- Joins one end of a motor coil to a circuit board, and helps to hold the board.
- Heights are from the motor's axis.
- Foot: moulded into a glass-filled PPS block whose top is at 5.15 mm. Steel lies below it at 4.1 mm, and the pin must stay insulated from it.
- Board: from 5.35 to 6.15 mm, with a 0.8 mm hole. The pin is soldered on the upper side.
- Wire: 0.08 mm enamelled copper, wrapped ten turns round the pin and dip-soldered; the wraps run up into the board's hole.
- Neighbouring pins stand 1.5 mm away.
- Ceiling: 7.25 mm.
- Four to a motor, 800,000 a year.

Plain wire is enough: 0.4 mm brass C260, straightened, cut to 2.5 mm and tinned so that both joints wet easily. It has no head or bend, so it can be held in the mould's slide.

The foot ends at 4.4 mm. That keeps it 0.3 mm from the steel, with 0.75 mm of pin in the block. This is a short grip, but the board ties the pins together once soldered.

The top is at 6.9 mm, 0.75 mm above the board, for the solder to climb. Wrapped with wire, the pin measures about 0.6 mm, which passes the 0.8 mm hole with 0.1 mm all round.

CAD program (OpenSCAD, mm):

```openscad
// Pin. z = 0 is its foot, 4.4 mm above the motor's axis; z points up to the board.

$fn = 96;

pin_d = 0.4;
pin_top = 6.9;
pin_foot = 4.4;  // it ends blind in the block
pin_l = pin_top - pin_foot;

module pin() {
    cylinder(d = pin_d, h = pin_l);
}

pin();
```
